Foot of a floor-mounted robot arm; 200 a year. Datum: the vertical axis at floor level, x to the rear.

- Reducer above: fixed face Ø300 at z = 105, with eighteen M16 threads on Ø236 that open downward. Its turning case is Ø370 above z = 117 and Ø436 above z = 168. Screw heads under the Ø436 step turn with it, out to radius 215 and down to z = 154.
- Cable tube on the axis, fitted from below: pilot Ø90, flange Ø118 seated at z = 72, four M6 on Ø104.
- Turning parts sweep to radius 280 from z = 190, and farther out from z = 268.
- End stop: a Ø45 rod along y at x = 278, z = 150. Crash tubes on it, which need Ø76 to fold, strike walls at y = ±149 with 160 kN.
- Rear connector plate 288 × 154, centred at z = 90.
- The stop's rod has a Ø25 pin, 16 long, at y = -149, and is held by an M12 screw from above at y = 163.
- Battery hatch 140 × 88 at y = -240, centred at z = 55. Floor plate Ø458 underneath. Old grease from the reducer's bore leaves at the side, behind an M16 plug. A Ø8 gauge pin sets the arm's zero at radius 241, 80° from x toward y.
- Loads: tilting moment 19 kN m in work, 41 kN m once in a crash.
- Footprint at most 900 × 700 mm. Indoor dust and splashes.

The base must lead a large tilting moment to the floor and still be hollow for cables. A sand casting in ductile iron gives drum, feet and connector box in one piece at 200 a year, and iron of this kind bends before it breaks in a crash.

The drum is Ø592. Between the reducer's face and the tube's seat lies a solid 33 mm deck, drilled 17.5 mm for the M16 screws. They go in from below through a Ø424 floor opening.

Eight 22 mm holes take M20 anchors. In a crash over one corner, the two at the opposite corner hold 41 / (2 × 0.6 m) = 34 kN each, which M20 bears easily.

The connector box runs back to x = 410. Its top is at z = 185, under the sweep. The stop's trough is cut into it and widens to Ø76 at both ends. Sides are drafted; seats, pads and holes are machined.

Splashes fall into the well round the reducer and into the trough. Without a way out they would stand in the well up to z = 149, over the joint at z = 117 where its case turns, and fill the trough too. So there are two 8 mm drains: one at z = 114 from the well to the recess over a front foot, and one at z = 117 from the trough's end to the recess over a rear foot. Each cuts 1 mm into its floor, at z = 111 and z = 114, so that no lip holds liquid back. Only the trough's rounded ends, which reach down to z = 112, keep a puddle 2 mm deep, 10 mm under the crash tubes.

The model, in build123d:

```python
"""Base."""

import math
from collections import namedtuple
from functools import cache
from build123d import *

def polar(radius, angle, centre=(0, 0)):
    return centre[0] + radius * math.cos(math.radians(angle)), centre[1] + radius * math.sin(math.radians(angle))


def circle_of(radius, count, first=0, centre=(0, 0)):
    return [polar(radius, first + 360 * k / count, centre) for k in range(count)]


def point(axis, height, spot=(0, 0)):
    u, v = spot
    return {"x": (height, u, v), "y": (u, height, v), "z": (u, v, height)}[axis]


def across(axis, height):
    return {"x": Plane.YZ.offset(height), "y": Plane.XZ.offset(-height), "z": Plane.XY.offset(height)}[axis]


def facing(axis, height, spot=(0, 0), way=1):
    """A place whose z runs along the axis (way 1) or against it (-1)."""
    return Location(Plane(point(axis, height, spot), x_dir=(0, 1, 0) if axis == "x" else (1, 0, 0), z_dir=point(axis, way)))


def outline(*corners):
    """A polygon; a third number rounds that corner."""
    area = sum(a[0] * b[1] - a[1] * b[0] for a, b in zip(corners, corners[1:] + corners[:1]))
    with BuildSketch() as sketch:
        Polygon(*[c[:2] for c in corners[:: 1 if area > 0 else -1]], align=None)
        for u, v, radius in [c for c in corners if len(c) > 2 and c[2]]:
            fillet(sketch.vertices().sort_by_distance((u, v, 0))[0], radius)
    return sketch.sketch


def discs(diameter, *spots):
    with BuildSketch() as sketch:
        with Locations(*(spots or [(0, 0)])):
            Circle(diameter / 2)
    return sketch.sketch


def pads(width, height, *spots, radius=0, angle=0):
    with BuildSketch() as sketch:
        with Locations(*(spots or [(0, 0)])):
            RectangleRounded(width, height, radius, angle) if radius else Rectangle(width, height, angle)
    return sketch.sketch


def prism(sketch, axis, start, end, mode=Mode.ADD):
    return extrude(across(axis, start) * sketch, abs(end - start), dir=point(axis, 1 if end > start else -1), mode=mode)


def lofted(axis, *sections, ruled=True, mode=Mode.ADD):
    """Through (height, sketch) sections."""
    return loft([(across(axis, height) * sketch).face() for height, sketch in sections], ruled=ruled, mode=mode)


def turned(profile, axis="z", centre=(0, 0), mode=Mode.ADD):
    """Revolves a profile of (radius, height) corners; its seam lies at +y if the axis is z, and otherwise underneath."""
    out, way = Vector((0, 1, 0) if axis == "z" else (0, 0, -1)), Vector(point(axis, 1))
    origin = point(axis, 0, centre)
    return revolve(Plane(origin, x_dir=out, z_dir=out.cross(way)) * outline(*profile), Axis(origin, way), mode=mode)


def places(axis, height, spots, way=1):
    return [facing(axis, height, spot, way) for spot in spots]


PITCH = {3: 0.5, 4: 0.7, 5: 0.8, 6: 1, 8: 1.25, 10: 1.5, 12: 1.75, 14: 2, 16: 2, 20: 2.5}
TAP_DRILL = {3: 2.5, 4: 3.3, 5: 4.2, 6: 5, 8: 6.8, 10: 8.5, 12: 10.2, 14: 12, 16: 14, 20: 17.5}
CLEAR = {3: 3.4, 4: 4.5, 5: 5.5, 6: 6.6, 8: 9, 10: 11, 12: 13.5, 14: 15.5, 16: 17.5, 20: 22}
Holes = namedtuple("Holes", "kind size depth places")
Seat = namedtuple("Seat", "diameter axis mouth floor centre lead", defaults=((0, 0), 1))


def drill_depth(holes):
    """How deep the drill goes, at its full diameter, before a blind hole is tapped or reamed."""
    return holes.depth + (2.5 * PITCH[holes.size] if holes.kind == "tap" else 0.6)


def drill_size(holes):
    return TAP_DRILL[holes.size] if holes.kind.startswith("tap") else holes.size - 0.15 * holes.kind.startswith("ream")


def drilled(*groups):
    tools = []
    for holes in groups:
        r, deep = holes.size / 2, holes.depth
        if holes.kind in ("tap", "ream"):
            core, end = drill_size(holes) / 2, drill_depth(holes)
            wall = [(r, 0.6), (r, -deep), (core, -deep), (core, -end), (0, -end - 0.6 * core)]
        elif holes.kind == "blind":
            wall = [(r, 0.6), (r, -deep), (0, -deep - 0.6 * r)]
        elif holes.kind == "countersink":
            wall = [(r + 1.5, 1.5), (0, -r)]
        else:
            wall = [(r, 3 if holes.kind == "counterbore" else 0.6), (r, -deep), (0, -deep)]
        tool = turned([(0, wall[0][1]), *wall], mode=Mode.PRIVATE)
        tools += [place * tool for place in holes.places]
    if tools:
        add(tools, mode=Mode.SUBTRACT)


def bored(*seats):
    tools = []
    for d, axis, mouth, floor, centre, lead in seats:
        way = 1 if floor > mouth else -1
        rim = [(d / 2 + lead + 0.5, mouth - 0.5 * way), (d / 2, mouth + lead * way)] if lead else [(d / 2, mouth - 0.5 * way)]
        tools.append(turned([(0, mouth - 0.5 * way), *rim, (d / 2, floor), (0, floor)], axis, centre, Mode.PRIVATE))
    add(tools, mode=Mode.SUBTRACT)


ROD_AT = (278, 150)
ROD_D = 45
ROD_PIN = (25, 16)
SLIDE_SIZE, SLIDE_Z = (60, 58), (118, 187)
SLIDE_TUBE, SLIDE_TRAVEL = (52, 3, 80), 40  # outside, wall and length; free travel to each side
TROUGH_WIDTH, TROUGH_END, FOLD_ROOM = 63, SLIDE_SIZE[1] / 2 + SLIDE_TUBE[2] + SLIDE_TRAVEL, 76
ROD_SCREW, ROD_SCREW_AT, ROD_SCREW_Z = 12, (ROD_AT[0], 163), 188
GAUGE_D = 8
GAUGES = {1: (241, 80), 2: (220, 286), 3: (215, -45)}  # radius, angle
BASE_R, BASE_H, FOOT_H, FOOT_R, POCKET_R = 296, 150, 35, 328, 254
FOOT_ANGLES = (135, 225)
BOX_END, BOX_H = 410, 185
HATCH_Y, HATCH_Z, HATCH_PAD = 240, 55, (144, 92)  # seat and middle of the battery hatch
BOX_PAD, GAUGE1_Z, CROWN_Z = (377, -103), 160, 142


def sector(inner, outer, middle, half, radius):
    with BuildSketch() as sketch:
        Circle(outer)
        Circle(inner, mode=Mode.SUBTRACT)
        Polygon((0, 0), polar(2 * outer, middle - half), polar(2 * outer, middle + half), align=None, mode=Mode.INTERSECT)
        fillet(sketch.vertices(), radius)
    return sketch.sketch


def box_section(half):
    return outline((-half, 0), (half, 0), (half - 4, BOX_H, 58), (4 - half, BOX_H, 58))


def rear_pocket(side, grow):
    return outline(*[(x, side * y, r) for x, y, r in ((182 + grow, 290, 0), (136 - grow, 212 - grow, 14), (226, 146 - grow, 30), (286 + grow, 204, 0), (320 + grow, 290, 0))])


def round_new_edges(builder, radius, above):
    """Rounds the edges that the last cut has left on the outside, where they rise above that height."""
    fillet(builder.edges(Select.NEW).filter_by(lambda edge: edge.bounding_box().max.Z > above), radius)


def cut_rear_pockets(builder, blend):
    for side in (-1, 1):
        lofted("z", (-5, rear_pocket(side, -1)), (BOX_H + 5, rear_pocket(side, 4)), mode=Mode.SUBTRACT)
        round_new_edges(builder, blend, 5)


@cache
def base_body():
    with BuildPart() as pocket:
        extrude(across("z", BASE_H) * sector(POCKET_R - 6, 400, 0, 17.8, 28), BASE_H - FOOT_H, dir=(0, 0, -1), taper=3)
        fillet(pocket.faces().sort_by(Axis.Z)[0].edges(), 5)
    with BuildPart() as foot:
        extrude(sector(230, FOOT_R, 0, 14.3, 20), FOOT_H, taper=2)
        fillet(foot.faces().sort_by(Axis.Z)[-1].edges(), 3)
    with BuildPart() as drum:
        turned([(0, 0), (BASE_R, 0), (BASE_R - 5, 96, 80), (232, BASE_H - 2, 10), (222, BASE_H), (0, BASE_H)])
        for angle in FOOT_ANGLES:
            add(Rot(0, 0, angle) * pocket.part, mode=Mode.SUBTRACT)
            round_new_edges(drum, 4, 0)
        for side in (-1, 1):
            lofted("y", *[(side * y, outline((-half, -10), (half, -10), (half, top, 28), (-half, top, 28))) for y, half, top in ((HATCH_Y - 5, 91, 128), (BASE_R + 5, 122, 136))], mode=Mode.SUBTRACT)
            round_new_edges(drum, 4, 5)
        cut_rear_pockets(drum, 4)
    with BuildPart() as box:
        lofted("x", (150, box_section(216)), (BOX_END, box_section(198)))
        fillet(box.faces().sort_by(Axis.X)[-1].edges().sort_by(Axis.Z)[1:], 2)
        cut_rear_pockets(box, 3)
    with BuildPart() as hatch_pad:
        prism(pads(*HATCH_PAD, (0, HATCH_Z), radius=4), "y", 8 - HATCH_Y, -HATCH_Y)
        fillet(hatch_pad.faces().sort_by(Axis.Y)[0].edges(), 1)
    with BuildPart() as base:
        add([drum.part, box.part])
        apron = [(112, 262), (165, 246), (282, 218), (330, 198)]
        lofted("z", *[(z, outline(*[(x, y - inset) for x, y in apron], *[(x, inset - y) for x, y in apron[::-1]])) for z, inset in ((0, 0), (FOOT_H, 1))])
        turned([(0, CROWN_Z), (225, CROWN_Z, 3), (232, BOX_H + 5), (0, BOX_H + 5)], mode=Mode.SUBTRACT)  # the ring sunk in the crown, and room for the turret
        add([Rot(0, 0, angle) * foot.part for angle in FOOT_ANGLES])
        add(hatch_pad.part)
        lofted("z", (BOX_H - 5, pads(62, 26, BOX_PAD, radius=8)), (BOX_H + 8, pads(60, 24, BOX_PAD, radius=7)))
        lofted("z", (BOX_H - 12, discs(25, ROD_SCREW_AT)), (ROD_SCREW_Z, discs(24, ROD_SCREW_AT)))
        lofted("z", (BASE_H - 16, discs(24, polar(*GAUGES[1]))), (GAUGE1_Z, discs(22, polar(*GAUGES[1]))))
    return base.part


Reducer = namedtuple("Reducer", "name kg ratio carrier length bore nose flange spigot end case_m case_spots out_m out_spots dowel")
SHOULDER_ANGLES = [side * (first + 12 * k) for side in (1, -1) for first in (11, 109) for k in range(6)]
CASE1_TURN = 16
CARRIER5_SPOTS = [spot for k, spot in enumerate(circle_of(53, 14)) if k % 7]
REDUCERS = {
    1: Reducer("hollow cycloidal reducer size 320C 35.6:1", 80, 35.6, 300, 140, 120, (370, 12), (436, 63), (340, 109), 140, 14, circle_of(204, 16, CASE1_TURN), 16, circle_of(118, 18, 10), (90, 0)),
    2: Reducer("cycloidal reducer size 700N with a first stage for 312:1", 102, 312, 310, 165, 60, (345, 14), (395, 72), (340, 132), 162, 12, circle_of(184.5, 40), 16, [polar(137, a) for a in SHOULDER_ANGLES], (137, 0)),
    3: Reducer("cycloidal reducer size 500N 192.75:1", 57, 192.75, 245, 138, 60, (280, 12), (325, 45), (280, 85), 135, 12, circle_of(152, 24, 7.5), 16, circle_of(100, 18, 10), (78, 0)),
    4: Reducer("hollow cycloidal reducer of frame 288, 45:1, 2000 Nm, roller main bearing 10000 Nm", 38, 45, 224, 112, 92, (256, 17), (288, 70), (252, 92), 110, 8, circle_of(136, 24), 12, circle_of(66, 12, 15), (66, 0)),
    5: Reducer("cycloidal reducer size 125N 145.61:1", 14, 145.61, 140, 76, 32, (221, 8), (221, 8), (182, 28), 56, 8, circle_of(101, 16, 11.25), 10, CARRIER5_SPOTS, (53, 0)),
    6: Reducer("cycloidal reducer size 160N 81:1", 22, 81, 160, 88, 32, (238, 9), (238, 9), (180, 65), 88, 8, circle_of(109, 16, 11.25), 10, circle_of(60, 10, 18), (45, 0)),
}
DOWEL_D = 10
DOWEL_DEEP = 12
R1, R2, R3, R4, R5, R6 = (REDUCERS[axis] for axis in range(1, 7))
PLUG = 10  # grease plugs: each reducer is filled at one face, and the old grease leaves at the other
EYE = 16  # threads for lifting eyes: four in the feet carry the robot, and each heavy casting has its own


def dowel_hole(place):
    return Holes("ream", DOWEL_D, DOWEL_DEEP, [place])


def grease_way(place, length, plug=PLUG):
    return {"grease way": Holes("blind", TAP_DRILL[plug], length, [place]), "grease plug": Holes("tap", plug, plug + 2 * PITCH[plug], [place])}


def gauge_hole(axis, across_axis, height, way, centre=(0, 0), through=0):
    return Holes("ream through" if through else "ream", GAUGE_D, through or 12, [facing(across_axis, height, polar(*GAUGES[axis], centre), way)])


CARRIER1_Z, BASE_DECK_Z, FLOOR_RECESS, BOX_SIDE = 105, 72, 7, 205
ANCHORS = [polar(296, angle + turn) for angle in FOOT_ANGLES for turn in (-7, 7)] + [(x, side * y) for x, y in ((180, 219), (248, 203)) for side in (-1, 1)]
FLOOR_D, FLOOR_SCREWS = 460, [polar(221, side * (33 + 42 * k)) for side in (1, -1) for k in range(4)]
AT_EARTH = facing("z", BASE_DECK_Z, (0, 88), -1)
OUTLET1, OUTLET1_Z, BASE_PLUG = (-20.5, 53), 88.5, 16  # the old grease of reducer 1 leaves between two carrier screws, toward the far side
AT_BASE_PLUG = facing("y", HATCH_Y - 5, (OUTLET1[0], OUTLET1_Z))
TUBE1_SCREWS = circle_of(52, 4, 45)
REAR_Z, REAR_WINDOW = 90, (244, 116)
REAR_SCREWS = [(y, REAR_Z + z) for y in (-134, 0, 134) for z in (-68, 68)]
HATCH_SCREWS = [(x, HATCH_Z + z) for x in (-62, 0, 62) for z in (-36, 36)]
DRAIN_D, WELL_DRAIN_Z, TROUGH_DRAIN_Z = 8, 114, 117  # each drain cuts 1 into its floor, so that no lip holds liquid back
BASE_SEATS = [Seat(R1.carrier, "z", CARRIER1_Z + 6, CARRIER1_Z), Seat(90, "z", BASE_DECK_Z, CARRIER1_Z), Seat(FLOOR_D, "z", 0, FLOOR_RECESS, lead=0)]
BASE_HOLES = {
    "anchors": Holes("drill", CLEAR[20], FOOT_H, places("z", FOOT_H, ANCHORS)),
    "lifting eyes": Holes("tap through", EYE, FOOT_H, places("z", FOOT_H, [polar(296, angle) for angle in FOOT_ANGLES] + [(214, side * 204) for side in (-1, 1)])),
    "anchor dowels": Holes("ream", 12, 20, places("z", 0, [polar(252, angle) for angle in FOOT_ANGLES], -1)),
    "carrier screws": Holes("drill", CLEAR[R1.out_m], CARRIER1_Z - BASE_DECK_Z, places("z", CARRIER1_Z, R1.out_spots)),
    "carrier dowel": dowel_hole(facing("z", CARRIER1_Z, R1.dowel)),
    "tube screws": Holes("tap", 6, 14, places("z", BASE_DECK_Z, TUBE1_SCREWS, -1)),
    "floor plate screws": Holes("tap", 5, 12, places("z", FLOOR_RECESS, FLOOR_SCREWS, -1)),
    "rear plate screws": Holes("tap", 6, 13, places("x", BOX_END, REAR_SCREWS)),
    "hatch screws": Holes("tap", 4, 9, places("y", -HATCH_Y, HATCH_SCREWS, -1)),
    "earth screw": Holes("tap", 6, 14, [AT_EARTH]),
    "pad on the box": Holes("tap", 5, 10, places("z", BOX_H + 8, [(BOX_PAD[0] + x, BOX_PAD[1]) for x in (-20, 20)])),
    "stop rod": Holes("drill", ROD_D, BOX_SIDE - TROUGH_END, [facing("y", BOX_SIDE, ROD_AT)]),
    "stop rod's pin": Holes("blind", ROD_PIN[0], ROD_PIN[1] + 2, [facing("y", -TROUGH_END, ROD_AT)]),
    "stop rod's screw": Holes("drill", CLEAR[ROD_SCREW], ROD_SCREW_Z - ROD_AT[1], [facing("z", ROD_SCREW_Z, ROD_SCREW_AT)]),
    "zero gauge": gauge_hole(1, "z", GAUGE1_Z, 1),
    "well drain": Holes("drill", DRAIN_D, POCKET_R - 183, [Rot(0, 0, FOOT_ANGLES[0]) * facing("x", POCKET_R, (0, WELL_DRAIN_Z))]),  # to the recess over a front foot
    "trough drain": Holes("drill", DRAIN_D, 180 - TROUGH_END + 3, [facing("y", 180, (255, TROUGH_DRAIN_Z))]),  # beside the rod's bore; its start is milled, since the recess's wall slants
    "grease outlet": Holes("blind", 6, CARRIER1_Z - OUTLET1_Z, [facing("z", CARRIER1_Z, OUTLET1)]),
    **grease_way(AT_BASE_PLUG, HATCH_Y - 5 - OUTLET1[1], BASE_PLUG),
}


@cache
def base_rooms():
    plan = [(150, 96), (238, 104), (314, 176), (BOX_END - 22, 174)]
    with BuildPart() as box:
        prism(outline(*[(x, y, 10) for x, y in plan], *[(x, -y, 10) for x, y in plan[::-1]]), "z", 14, BOX_H)
        prism(outline((-190, 10), (190, 10), (186, BOX_H - 16, 50), (-186, BOX_H - 16, 50)), "x", 140, BOX_END, Mode.INTERSECT)
        prism(discs(500), "z", BASE_DECK_Z + 2, 200, Mode.SUBTRACT)
        prism(pads(FOLD_ROOM + 26, 160, (ROD_AT[0], ROD_AT[1] + 30), radius=24), "y", -BOX_SIDE, BOX_SIDE, Mode.SUBTRACT)  # walls of the stop's trough
    with BuildPart() as front:
        turned([(200, 28), (274, 28, 8), (270, 92, 45), (230, 128, 6), (213, 128, 6), (213, 99), (200, 80)])
        prism(outline((0, 0), polar(400, 158), polar(400, 202)), "z", 0, BASE_H, Mode.INTERSECT)
    with BuildPart() as rooms:
        turned([(0, -20), (212, -20), (212, 28), (228, 36, 8), (228, 102, 8), (214, 102, 6), (188, BASE_DECK_Z + 4, 20), (142, BASE_DECK_Z + 4), (138, BASE_DECK_Z), (0, BASE_DECK_Z)])
        prism(pads(600, 2 * HATCH_Y - 48), "z", -20, BASE_H, Mode.INTERSECT)
        prism(pads(30, 80, (OUTLET1[0], 195)), "z", BASE_DECK_Z + 4, BASE_H, Mode.SUBTRACT)  # rib for the grease way
        add(front.part)
        add(box.part)
        prism(pads(*REAR_WINDOW, (0, REAR_Z), radius=14), "x", BOX_END - 30, BOX_END + 20)
        prism(pads(104, 52, (0, HATCH_Z), radius=8), "y", -HATCH_Y - 10, -190)
        turned([(0, CARRIER1_Z + 6), (190, CARRIER1_Z + 6, 5), (192, BASE_H + 10), (0, BASE_H + 10)])  # well for the reducer's case
    return rooms.part


@cache
def stop_trough():
    """It is wider at both ends, where a tube's folds bulge, and open in the box's top along its whole length."""
    with BuildPart() as trough:
        prism(pads(TROUGH_WIDTH, 2 * TROUGH_END, (ROD_AT[0], 0), radius=4), "z", SLIDE_Z[0] - 4, BOX_H + 10)
        for side in (-1, 1):
            turned([(0, side * 60), (FOLD_ROOM / 2, side * 60, 8), (FOLD_ROOM / 2, side * TROUGH_END, 9), (0, side * TROUGH_END)], "y", ROD_AT)
    return trough.part


with BuildPart() as base:
    add(base_body())
    add([base_rooms(), stop_trough()], mode=Mode.SUBTRACT)
    bored(*BASE_SEATS)
    drilled(*BASE_HOLES.values())

result = base.part
```
